Each eyepiece needs a tube that holds its lenses and screws in and out by 2 mm to suit the eye. Datum: the front face of the bridge arm's thread, positive toward the eye, at mid setting.

The arm's thread is 28 mm, three-start, 2 pitch, 6 lead, from 0 to 5.5; ahead of it is a 30 mm bore. A guide tube of 27.4 bore comes to within 7.5 mm of the datum, and narrows to 24 at 28.3 ahead.

Lenses: field lens 24.1 diameter, from -22 to -19.5; a spacer; eye doublet 22.1 diameter, from 2 to 8, needing 19.5 clear. An M25x0.75 ring, with 4 mm of thread and a 23 mm nose reaching another 4 mm ahead, locks them from the front. An outer ring with a 26.4 bore sits from 7.5 to 11.5 and must lock at any angle. The right-hand copy needs light drag and end stops. 100,000 a year.

Lens seats, thread and bearing have to share one axis, so the cell is turned from 6061 and black anodised. It is 37.5 mm long.

Everything loads from the front against a lip at the back: an M25 thread, a 24.2 bore, then 22.2, then the 19.5 opening. The lenses have 0.1 mm of play. The body is 27 in diameter, so it slides inside the guide tube with 0.2 mm all round.

A 3 mm collar runs in the arm's 30 mm bore and keeps the cell square. It lies 2 mm ahead of the arm's thread, so it is also the outward stop. Its groove, 28.2 diameter and 1.4 wide, takes a 1 mm O-ring squeezed 0.1 for drag.

The outer thread runs from 0 to 7.5 and still overlaps the arm's thread by 3.5 mm, lead-in included, at full outward travel. Behind it a 26.3 seat carries the outer ring, with a groove 2.1 wide and 0.5 deep where screws can bite at any angle.

The part in CadQuery (millimetres):

```python
"""Eyepiece cell. The lenses go in from the front, against its lip. Its collar runs in the arm's bore, carries the drag ring and stops the outward travel.

Z points toward the eye; the brief's datum, the front face of the arm's thread, is at z = 90."""

import cadquery as cq
from math import radians, tan

FIT = 0.04
PITCH, STARTS, GROOVE_DEPTH, GROOVE_TIP, GROOVE_ANGLE = 2, 3, 0.8, 0.8, 30  # quick thread into the arm
LEAD = PITCH * STARTS
TUBE_D = 30
CELL_NUT = (90, 95.5)
DIOPTRE_D = 28
DIOPTRE_TRAVEL = 2
CELL_D, CELL_FRONT, CELL_END, CELL_THREAD, CELL_RELIEF, SEAT_D = 27, 64, 101.5, 25, 2, 26.3
CELL_COLLAR, RING_HUB = (85, CELL_NUT[0] - DIOPTRE_TRAVEL), CELL_NUT[1] + DIOPTRE_TRAVEL
CORD, SQUEEZE, GROOVE_W = 1, 0.1, 1.4  # the soft, greased drag ring takes about 3 N at the dioptre ring's rim
GROOVE_D, GROOVE_LEVEL = TUBE_D - 2 * (CORD - SQUEEZE), sum(CELL_COLLAR) / 2
FIELD_D = 24.1
FIELD_LENS = (68, 70.5)
OCULAR_D, OCULAR_CLEAR, EYE_LENS = 22.1, 19.5, (92, 98)
RING_SCREW_D = 2
RING_SCREW_LEVEL = (RING_HUB + CELL_END) / 2
NECK_D, NECK_W = SEAT_D - 1, RING_SCREW_D + 0.1  # their groove in the cell


def profile(*points):
    """Half section of a round piece, from (radius, z) corners."""
    return cq.Workplane("XZ").polyline(points).close()


def steps(*rows):
    """Corners of a stepped shaft or bore, from (diameter, from, to) rows."""
    return [(d / 2, z) for d, *ends in rows for z in ends]


def grooved(d, start, end, root, level, w):
    return [(d, start, level - w / 2), (root, level - w / 2, level + w / 2), (d, level + w / 2, end)]


def cut_quick_thread(body, d, start, end):
    """Cuts the stub trapezoidal grooves; on the X axis they lie at whole pitches."""
    root = d / 2 - GROOVE_DEPTH
    tip, mouth = GROOVE_TIP / 2, GROOVE_TIP / 2 + tan(radians(GROOVE_ANGLE / 2))
    helix = cq.Wire.makeHelix(LEAD, LEAD, root)
    turn = profile((root, -tip), (root + 1, -mouth), (root + 1, mouth), (root, tip)).sweep(helix, isFrenet=True)
    for k in range(int((start - LEAD) // PITCH) - 1, int(end // PITCH) + 2):
        body = body.cut(turn.translate((0, 0, k * PITCH)))
    return body


(a, b), lens = CELL_COLLAR, EYE_LENS[0] - 1.5

thread = (
    cq.Workplane("XY", origin=(0, 0, b + CELL_RELIEF))
    .circle((DIOPTRE_D - FIT) / 2)
    .extrude(RING_HUB - b - CELL_RELIEF)
)
thread = cut_quick_thread(thread, DIOPTRE_D, b + CELL_RELIEF, RING_HUB)

shaft = profile(*steps(
    (CELL_D, CELL_FRONT, a),
    *grooved(TUBE_D - FIT, a, b, GROOVE_D, GROOVE_LEVEL, GROOVE_W),
    *grooved(SEAT_D, b, CELL_END, NECK_D, RING_SCREW_LEVEL, NECK_W),
    (0, CELL_END, CELL_FRONT),
)).revolve(360, (0, 0, 0), (0, 1, 0))

bore = profile(*steps(
    (CELL_THREAD, CELL_FRONT, FIELD_LENS[0] + 1),
    (FIELD_D + 0.1, FIELD_LENS[0] + 1, lens),
    (OCULAR_D + 0.1, lens, EYE_LENS[1]),
    (OCULAR_CLEAR, EYE_LENS[1], CELL_END),
    (0, CELL_END, CELL_FRONT),
)).revolve(360, (0, 0, 0), (0, 1, 0))

result = thread.union(shaft).cut(bore)
```
